In a robot's base, one part must hold the shoulder's steel reducer and its motor drive on a common axis. 800 are made a year.

Heights count from the base's ledge:

- Base: ledge with an 86 mm H7 bore, in a column bored to 113 mm. Six M5 threads on a 100 mm circle.
- Reducer: its fixed ring, 84.98 mm across and 11 mm high, seats at +9. The bearing's inner ring sits on it; its lowest 4 mm have the same diameter, and above them it is 90 mm across. Sixteen M4 screws on a 77 mm circle pass through both. An O-ring of 67 mm inside diameter seals on the seat.
- Motor drive: comes up from below to a face at -3, with a sealed 64 mm spigot 7 mm long and four M4 screws on a 74 mm circle. A 62.3 mm generator must pass with it.
- Loads: 137 N m of torque and 230 N m of tilt at peak.
- The joint may warm by 40 K.

Three fits have to share one axis, so the plate is turned: an 85 mm seat for the reducer, a 64 mm bore for the motor's spigot and an 85.98 mm spigot for the base.

C45 steel grows with the steel reducer. An aluminium seat would open by 11 × 10⁻⁶ × 85 × 40 = 0.04 mm, twice the play of the fit.

The flange is 112 mm across and 9 mm thick, and rests on the ledge. Six M5 screws share the torque: 137 / 0.05 / 6 = 457 N each, carried by friction. Above the flange stands a collar 13 mm high with a 2.5 mm wall. It surrounds the 11 mm ring and, below a 0.5 mm lead-in, guides the bearing's inner ring for 1.5 mm more, so both are centred by one bore.

The 64 mm bore runs right through and passes the generator. The motor's four threads are blind.

The part in CadQuery (millimetres):

```python
"""Support plate. Centres the shoulder's motor and reducer on each other and in the base

The plate is built upward from its underside: z = 0 lies 3 mm below the base's ledge.
The _Z heights and the reducer's seat count from the table under the robot, where the ledge is at 138.
"""

import math
import cadquery as cq

FIT = 0.02  # play of a pilot in its H7 bore
LEAD_IN = 0.5
PITCH = {3: 0.5, 4: 0.7, 5: 0.8, 6: 1, 8: 1.25, 10: 1.5, 25: 1.5}
CLEAR = {3: 3.4, 4: 4.5, 5: 5.5, 6: 6.6}
LEDGE_Z = 138
LEDGE_BORE = 86
SHOULDER_GEAR = dict(ratio=80, spline_d=85, spline_w=11, pitch_d=63.5, pcd=77, m=4, race_r=45, outer_d=110, outer_pcd=102, length=37, flange=5, seals=((67, 1.5), (90, 1.5)), seat=147, heads=27, tip=9, mouth=-10)
SPLINE_SCREWS = 16
SHOULDER_MOTOR_Z = 126
SUPPORT_D, SUPPORT_PCD, SUPPORT_SCREWS, COLLAR_D, COLLAR_Z = 112, 100, 6, 90, 160
MOTOR_FLANGE_T = 9
MOTOR_FLANGE_PCD = 74
MOTOR_SPIGOT = (64, 7)


def circle(pcd, count, start=0):
    """Places on a bolt circle."""
    return [(pcd / 2 * math.cos(math.radians(start + 360 * k / count)), pcd / 2 * math.sin(math.radians(start + 360 * k / count))) for k in range(count)]


SUPPORT_BOLTS = circle(SUPPORT_PCD, SUPPORT_SCREWS, 30)
MOTOR_FLANGE_BOLTS = circle(MOTOR_FLANGE_PCD, 4, 22.5)
SUPPORT_Z = SHOULDER_MOTOR_Z + MOTOR_FLANGE_T
SUPPORT_SEAT, SUPPORT_FLANGE, SUPPORT_TOP = (z - SUPPORT_Z for z in (SHOULDER_GEAR["seat"], LEDGE_Z, COLLAR_Z))
SUPPORT_THREAD = 8.2


def spline_bolts(gear):
    return circle(gear["pcd"], SPLINE_SCREWS, 180 / SPLINE_SCREWS)


c, spigot = LEAD_IN, (LEDGE_BORE - FIT) / 2
motor_r, spline_r = MOTOR_SPIGOT[0] / 2, SHOULDER_GEAR["spline_d"] / 2

# half section (radius, z), with both bores and their lead-ins
plate = (
    cq.Workplane("XZ")
    .polyline([
        (motor_r + c, 0),
        (spigot - c, 0),
        (spigot, c),
        (spigot, SUPPORT_FLANGE),
        (SUPPORT_D / 2, SUPPORT_FLANGE),
        (SUPPORT_D / 2, SUPPORT_SEAT),
        (COLLAR_D / 2, SUPPORT_SEAT),
        (COLLAR_D / 2, SUPPORT_TOP),
        (spline_r + c, SUPPORT_TOP),
        (spline_r, SUPPORT_TOP - c),
        (spline_r, SUPPORT_SEAT),
        (motor_r, SUPPORT_SEAT),
        (motor_r, c),
    ])
    .close()
    .revolve(360, (0, 0, 0), (0, 1, 0))
)

# screw holes, all sunk upward from the underside
plate = (
    plate.copyWorkplane(cq.Workplane("XY"))
    .pushPoints(SUPPORT_BOLTS)
    .circle(CLEAR[5] / 2)
    .cutBlind(SUPPORT_TOP)
    .copyWorkplane(cq.Workplane("XY"))
    .pushPoints(spline_bolts(SHOULDER_GEAR))
    .circle(2)
    .cutBlind(SUPPORT_SEAT)
)

# blind M4 threads for the motor, drilled three pitches deeper
plate = (
    plate.copyWorkplane(cq.Workplane("XY"))
    .pushPoints(MOTOR_FLANGE_BOLTS)
    .circle(4 / 2)
    .cutBlind(SUPPORT_THREAD)
    .copyWorkplane(cq.Workplane("XY"))
    .pushPoints(MOTOR_FLANGE_BOLTS)
    .circle((4 - PITCH[4]) / 2)
    .cutBlind(SUPPORT_THREAD + 3 * PITCH[4])
)

result = plate
```
